A 2 g servo needs a floor that closes its case, takes the case screws and lets the lead out. All sizes are in mm from the centre of this floor's underside, x toward the lead, z up.

The case above is 16.7×8.2 with 0.6 walls and meets this part at z 4.5. Three Ø1.0 tapping screws come down through it: at (7.4, ±3.2) to z 2.1, and at (-4.9, 0) to z 2.2. A glued Ø4 motor stands at (-2.2, -1.42), its rear rim at z 1.0, with two Ø0.35 wires passing under it.

A ribbon of 4.25×0.85 leaves at the +x end, already fitted with a plug 7.5 wide. A tongue from the case above, 4.2 wide, comes down on it to z 1.45 from x 7.75 outward. Pulling the lead must not load its solder joints.

The servo drops into a 17×8.5 cut-out. We need 300,000 a year, for outdoor toys.

The plug is wider than the ribbon, so the lead cannot be threaded through a window. The end wall instead has a slot, open upward and 4.35 mm wide at its mouth, and the ribbon is laid in. On the 0.6 mm floor it just fills the height up to the tongue. A ridge of 0.17 mm leaves it 0.68 mm, which squeezes it by a fifth and takes the pull.

The screws cut their own threads in 0.8 mm pilot holes and reach 2.3 to 2.4 mm into them. PA6 suits this because it is tough enough not to split round a thread-forming screw. Bosses stand full height to the seam, so that clamping does not bend the floor.

Ribs rise 0.6 mm past the seam, with 0.05 mm of play inside the case above, and locate the two parts. A small rib ends 0.1 mm under the motor's rim and backs up its glue.

Injection moulding forms all of this in one shot, the slot included.

The model, in FreeCAD:

```python
"""Bottom cover."""

import math

import FreeCAD as App
import Part
from FreeCAD import Vector

CASE_L, CASE_W, CORNER_R = 16.7, 8.2, 0.6  # drops into a 17 x 8.5 cut-out
WALL = 0.6
DRAFT = 0.5
FIT = 0.05
END_PLAY = 0.1
LOW_SEAM = 4.5
SEAM = 11.0
BASE_R = 0.4
OUTPUT = (4.15, 0)
LIP_H = 0.6
RIB = 0.6
INNER_R = 0.25
CORNER_SCREW = (7.4, 3.2)
CORNER_SCREWS = [(CORNER_SCREW[0], side * CORNER_SCREW[1]) for side in (-1, 1)]
DECK_SCREW = (-4.9, 0)
SCREW_PILOT = 0.8
COLUMN_R = 1.0
PILLAR_D = 2.1
PILOT_FLOOR = 1.2
MOTOR = (-2.2, -1.42)  # off the centre line, clear of the deck screw
MOTOR_L = 8.0
MOTOR_FACE = 9.0
MOTOR_ROOM_D = 4.25
CORE_D = 0.85
SLOT_W = 5 * CORE_D + FIT
GRIP_L, GRIP_H = 0.45, 0.17  # a ridge under the shield squeezes the ribbon by a fifth
IN_X, IN_Y = CASE_L / 2 - WALL, CASE_W / 2 - WALL
UP = Vector(0, 0, 1)


def rectangle(x0, x1, y0, y1, z, radii):
    """A rectangular wire at z; radii round its corners, counterclockwise from (x0, y0)."""
    places = [(x0, y0, 1, 1), (x1, y0, -1, 1), (x1, y1, -1, -1), (x0, y1, 1, -1)]
    centres = [Vector(x + sx * r, y + sy * r, z) for (x, y, sx, sy), r in zip(places, radii)]
    ways = [Vector(-1, 0, 0), Vector(0, -1, 0), Vector(1, 0, 0), Vector(0, 1, 0)]
    angles = [180, 270, 0, 90]
    edges = []
    for i in range(4):
        j = (i + 1) % 4
        if radii[i] > 0:
            edges.append(Part.makeCircle(radii[i], centres[i], UP, angles[i], angles[i] + 90))
        edges.append(Part.makeLine(centres[i] + ways[j] * radii[i], centres[j] + ways[j] * radii[j]))
    return Part.Wire(edges)


def drafted(x0, x1, y0, y1, z0, z1, radii=(0, 0, 0, 0)):
    """A block from z0 to z1, narrowing toward z1 by the draft."""
    d = abs(z1 - z0) * math.tan(math.radians(DRAFT))
    start = rectangle(x0, x1, y0, y1, z0, radii)
    end = rectangle(x0 + d, x1 - d, y0 + d, y1 - d, z1, [r - d if r > 0 else 0 for r in radii])
    return Part.makeLoft([start, end], True, True)


def drafted_outline(inset, z0, z1):
    x, y = CASE_L / 2 - inset, CASE_W / 2 - inset
    r = max(CORNER_R - inset, WALL / 2 + FIT)
    return drafted(-x, x, -y, y, z0, z1, (r, r, r, r))


def drafted_circle(d, place, z0, z1):
    h = abs(z1 - z0)
    way = Vector(0, 0, 1 if z1 > z0 else -1)
    return Part.makeCone(d / 2, d / 2 - h * math.tan(math.radians(DRAFT)), h, Vector(*place, z0), way)


def both(shape):
    """A shape and its twin across the centre line."""
    return [shape, shape.mirror(Vector(0, 0, 0), Vector(0, 1, 0))]


def lead_in(d, z, place, size=0.1):
    """The chamfer at the mouth of a hole that opens upward at z."""
    return Part.makeCone(d / 2 - 0.05, d / 2 + size, size + 0.05, Vector(*place, z - size - 0.05))


def edges_at(body, z):
    return [e for e in body.Edges if abs(e.CenterOfMass.z - z) < 0.01]


rest_top = MOTOR_FACE - MOTOR_L - END_PLAY

# what stands above the seam must enter the middle case
envelope = Part.makeBox(2 * CASE_L, 2 * CASE_W, LOW_SEAM, Vector(-CASE_L, -CASE_W, 0))
envelope = envelope.fuse(drafted_outline(WALL + FIT, LOW_SEAM, SEAM))

cover = drafted_outline(0, LOW_SEAM, 0)
cover = cover.makeFillet(BASE_R, edges_at(cover, 0))
cover = cover.cut(drafted_outline(WALL, LOW_SEAM, WALL))
cover = cover.makeFillet(INNER_R, edges_at(cover, WALL))

# screw bosses
added = both(drafted(CORNER_SCREW[0] - COLUMN_R, CASE_L / 2 - WALL / 2,
                     CORNER_SCREW[1] - COLUMN_R, CASE_W / 2 - WALL / 2,
                     WALL, LOW_SEAM, (COLUMN_R, 0, 0, 0)))
added.append(drafted_circle(PILLAR_D, DECK_SCREW, WALL, LOW_SEAM))

# locating ribs, and a rest under the motor's rim
added += both(drafted(-IN_X - WALL / 2, -IN_X + RIB + 2 * FIT, IN_Y - 2.5 * RIB, IN_Y - 1.5 * RIB,
                      WALL, LOW_SEAM + LIP_H))
for x in (DECK_SCREW[0] - 2 * RIB, OUTPUT[0]):
    added += both(drafted(x, x + RIB, IN_Y - RIB - 2 * FIT, IN_Y + WALL / 2, WALL, LOW_SEAM + LIP_H))
added.append(drafted(MOTOR[0] - RIB / 2, MOTOR[0] + RIB / 2, -IN_Y - WALL / 2, -IN_Y + RIB, WALL, rest_top))
cover = cover.multiFuse(added).removeSplitter()
cover = cover.common(envelope).removeSplitter()
cover = cover.makeChamfer(2 * FIT, edges_at(cover, LOW_SEAM + LIP_H))

cover = cover.cut(drafted_circle(MOTOR_ROOM_D, MOTOR, LOW_SEAM, rest_top))
cover = cover.cut(drafted(IN_X - WALL, CASE_L, -(SLOT_W + FIT) / 2, (SLOT_W + FIT) / 2, LOW_SEAM, WALL))
cover = cover.removeSplitter()
grip = Part.makeBox(GRIP_L, SLOT_W + 2 * FIT, GRIP_H, Vector(IN_X, -SLOT_W / 2 - FIT, WALL))
cover = cover.fuse(grip).removeSplitter()
ridge = [e for e in edges_at(cover, WALL + GRIP_H) if e.BoundBox.YLength > SLOT_W / 2]
cover = cover.makeFillet(2 * FIT, ridge)

for place in CORNER_SCREWS + [DECK_SCREW]:
    cover = cover.cut(Part.makeCylinder(SCREW_PILOT / 2, LOW_SEAM - PILOT_FLOOR, Vector(*place, PILOT_FLOOR)))
    cover = cover.cut(lead_in(SCREW_PILOT, LOW_SEAM, place))

result = cover.removeSplitter()
Part.show(result)
```
